- Four cables of 5 to 6 mm and a 6 mm air hose pass through a hollow steel shaft in a robot's forearm joint. This part keeps them off the steel while the shaft turns ±200°.
- Datum: front end of the shaft, on its axis.
- Shaft: 166 mm long. Bore Ø66 from the front to about 98 mm back, Ø54 for the last 61 mm.
- In front of the shaft is a Ø80 pocket, 4 mm long, closed by the forearm's shoulder with a Ø74 opening.
- The lines need a free passage of at least 35 mm.
- It must stay put without adding to the joint's assembly steps. Dry, some warmth from the gears.
- 1,500 a year.

The cables rub here at every turn, so the surface must be smooth and slippery. Acetal is both, and moulding gives the long thin tube in one shot.

- The wall is 2.8 mm. Outside it tapers from Ø53.6 at the collar to Ø47.5 at the rear, and the bore from Ø48 to Ø42: about 1° of draft, so one straight core pulls out forward.
- A Ø79 collar, 3.6 mm thick, lies in the 4 mm pocket. Shaft and forearm shut it in when they are bolted together, so it needs no screw.
- The rear end stands 2 mm out of the shaft and covers the steel edge.
- The front mouth is rounded at R4.4 where the cables bend away.
- The rear mouth's inner edge is rounded at R2, which leaves 0.8 mm of the wall flat. The cables and the hose bend into the tube just behind it, so a sharp edge would chafe them. The cavity's end forms it, as the core pulls out forward. The two meet 2 mm inside the mouth, and their seam must be free of flash.

The model, in FreeCAD:

```python
"""J4 liner. z runs forward along the shaft's axis; the shaft's front end, the brief's datum, lies at z = 246."""

import math
import FreeCAD as App
import Part
from FreeCAD import Vector

J4_REAR = 93
TUBE_START = 242
SPINDLE_PILOT = 80
NECK_X = TUBE_START + 8
J4_COVER_X = J4_REAR - 10
LINER_D, LINER_TIP, LINER_WALL, LINER_FILLET, LINER_X = 54, 47.5, 2.8, 1.6, (J4_COVER_X - 5, TUBE_START + 4, NECK_X - 0.4)
LINER_MOUTH = 2  # rounds the bore's rear edge, where the lines bend in


def blend(before, corner, after, radius):
    """Start, middle and end of the arc that rounds a corner."""
    a, b = (before - corner).normalize(), (after - corner).normalize()
    half = a.getAngle(b) / 2
    leg = radius / math.tan(half)
    return corner + a * leg, corner + (a + b).normalize() * (radius / math.sin(half) - radius), corner + b * leg


def joined(arcs):
    """A face inside arcs (three points) and sharp corners (one point), joined by straight lines."""
    edges = []
    for arc, following in zip(arcs, arcs[1:] + arcs[:1]):
        if len(arc) == 3:
            edges.append(Part.Arc(*arc).toShape())
        if (following[0] - arc[-1]).Length > 1e-6:
            edges.append(Part.LineSegment(arc[-1], following[0]).toShape())
    return Part.Face(Part.Wire(edges))


def rounded(corners):
    """A body of revolution from corners (radius, z, fillet)."""
    points = [Vector(c[0], 0, c[1]) for c in corners]
    arcs = []
    for k, (p, c) in enumerate(zip(points, corners)):
        if len(c) == 3:
            arcs.append(blend(points[k - 1], p, points[(k + 1) % len(points)], c[2]))
        else:
            arcs.append((p,))
    return joined(arcs).revolve(Vector(0, 0, 0), Vector(0, 0, 1), 360)


def j4_liner():
    """Its collar is shut in between the spindle and the forearm"""
    (start, collar_start, end), nose, neck, rim = LINER_X, LINER_TIP / 2, (LINER_D - 0.4) / 2, (SPINDLE_PILOT - 1) / 2
    return rounded([
        (nose, start),
        (neck, collar_start, LINER_FILLET),
        (rim - 0.1, collar_start),
        (rim, end),
        (neck - LINER_WALL + 0.05, end, LINER_FILLET + LINER_WALL),
        (nose - LINER_WALL, start, LINER_MOUTH),
    ])


result = j4_liner()
Part.show(result)
```
